Please design the piece between the top of a coil spring and the soft gel pad above it, in the foot of a vibration isolation table. It spreads the spring's force over the pad, up to 91 N.

Datum is the pad's lower face. The pad is 32 mm across and adhesive. The spring hangs below: 30 mm outside, 24.8 mm inside, 2.6 mm wire, end ground flat. Keep that end within 3 mm of the datum. The piece must centre the spring and hold it against a twist of 220 N mm. Inside the spring, a foam plug 20 mm across is glued to the piece and needs centring too.

The housing round it has a bore of about 36 mm. The spring sways, so leave at least 1.5 mm free all round. Room temperature, no cleaning fluids. We need 8,000 a year.

A flat disc with a spigot covers it, moulded in ABS with no undercuts.

The disc is 32 mm across, the same as the pad, so the pressure on the gel is 91 N/804 mm² = 0.11 MPa. It leaves about 2 mm to the housing. It is 2.5 mm thick, and its rim has 1 degree of draft away from the back.

The spigot is 25.2 mm across, 0.4 mm more than the coil's bore, so the end turn grips it. A 0.6 mm chamfer leads the wire on, and 3 mm of height takes the 2.6 mm wire. Friction under the ground end helps against the twist: 91 N x 0.2 x 13.7 mm is about 250 N mm at full load.

The spigot is a ring, not a solid stub. Its 20.4 mm bore centres the foam, and its 2.4 mm wall matches the disc, so the moulding cools evenly.

The part in FreeCAD (millimetres):

```python
"""Spring cap. Spreads the spring's force over the gel pad; its back is at z = 0."""

import math

import FreeCAD as App
import Part
from FreeCAD import Vector

WALL = 2.5
DRAFT = 1
WIRE = 2.6
SPRING_D = 30
SPIGOT_H, SPIGOT_WALL, COIL_GRIP, LEAD_IN = 3, 2.4, 0.4, 0.6
SPIGOT_D = SPRING_D - 2 * WIRE + COIL_GRIP
GEL_D = 32


def edges_at(part, z):
    return [e for e in part.Edges if abs(e.CenterOfMass.z - z) < 0.001]


def ring(outer, inner, height):
    return Part.makeCylinder(outer / 2, height).cut(Part.makeCylinder(inner / 2, height))


def spigot():
    """Grips the spring's end coil, behind a lead-in; its bore centres the foam plug."""
    part = ring(SPIGOT_D, SPIGOT_D - 2 * SPIGOT_WALL, SPIGOT_H)
    return part.makeChamfer(LEAD_IN, edges_at(part, SPIGOT_H))


cap = Part.makeCone(
    GEL_D / 2,
    GEL_D / 2 - WALL * math.tan(math.radians(DRAFT)),
    WALL,
    Vector(0, 0, 0),
    Vector(0, 0, -1),
)
grip = spigot().rotated(Vector(0, 0, 0), Vector(1, 0, 0), 180).translated(Vector(0, 0, -WALL))
cap = cap.fuse(grip).removeSplitter()

result = cap
Part.show(result)
```
